This board carries a small rotary encoder and an angled five-pin header, and joins them electrically. Take the encoder's shaft axis as origin.

- Encoder leads, 0.8 x 0.25 mm: x 8.1, y -2.5, 0 and 2.5.
- Switch leads, 0.8 x 0.15 mm: x -7.0, y ±2.5.
- Steel holding legs, 1.0 mm along x by 0.5 mm: x 0, y ±4.2. They pass an 80 N pull into the board.
- Header pins, 0.64 mm square: x -13.4, five at 2.54 mm pitch centred on y 0.2. They bend over and end at x -21.2; jumper sockets need 5 mm of pin beyond the board.
- M2.5 screws: (5.7, 8.5) and (-8.3, 8.5).

Leads and legs reach 3.5 mm below the top face, header pins 3.0 mm. All must show at least 1.2 mm for soldering. Width is limited to 19 mm. Solder is lead-free. We need 1,000,000 a year.

Fourteen holes and an outline settle this piece. I use FR4, 1.6 mm thick, which leaves 1.9 mm of each encoder lead and 1.4 mm of each header pin showing underneath.

A 0.64 mm square pin measures 0.91 mm across its corners, so a 1.0 mm hole takes it. The flat leads, at most 0.84 mm across, fit the same drill. The steel legs measure 1.12 mm corner to corner and get 1.4 mm holes. Plated through, these let solder grip the legs over the whole thickness, which is what holds the 80 N. Screw holes are 2.7 mm.

The outline is 26.4 x 18.6 mm, from x -15.7 to 10.7 and y -8.0 to 10.6. That leaves 5.5 mm of header pin beyond the edge for the sockets. It also leaves 0.75 mm of board outside the screw holes, which is slim, so the screws should be tightened gently. Boards are drilled, plated and etched many to a panel, and the straight edges let them be scored apart.

The model, in FreeCAD:

```python
"""Board."""

import FreeCAD as App
import Part
from FreeCAD import Vector

BOARD_L, BOARD_W, BOARD_T = 26.4, 18.6, 1.6
BOARD_AT = (-2.5, 1.3)
MOUNT_D, MOUNT_Y = 2.7, 8.5  # for M2.5 screws
MOUNT_X = (5.7, -8.3)
LEAD_HOLE = 1.0
LEAD_PITCH, ENCODER_ROW = 2.5, 8.1
SWITCH_ROW = -7.0
HEADER_X = -13.4
HEADER_Y = 0.2
HEADER_PITCH = 2.54
HEADER_WAYS = 5
STAY_Y = 4.2
STAY_HOLE = 1.4
STAY_LEADS = [(0, n * STAY_Y) for n in (-1, 1)]
HEADER_LEADS = [(HEADER_X, HEADER_Y + (n - HEADER_WAYS // 2) * HEADER_PITCH) for n in range(HEADER_WAYS)]
ENCODER_LEADS = [(ENCODER_ROW, n * LEAD_PITCH) for n in (-1, 0, 1)]
SWITCH_LEADS = [(SWITCH_ROW, n * LEAD_PITCH) for n in (-1, 1)]


def holes(points, diameter):
    return [Part.makeCylinder(diameter / 2, BOARD_T + 2, Vector(x, y, -1)) for x, y in points]


board = Part.makeBox(
    BOARD_L,
    BOARD_W,
    BOARD_T,
    Vector(BOARD_AT[0] - BOARD_L / 2, BOARD_AT[1] - BOARD_W / 2, 0),
)
board = board.cut(
    holes([(x, MOUNT_Y) for x in MOUNT_X], MOUNT_D)
    + holes(ENCODER_LEADS + SWITCH_LEADS + HEADER_LEADS, LEAD_HOLE)
    + holes(STAY_LEADS, STAY_HOLE)
)

result = board
Part.show(result)
```
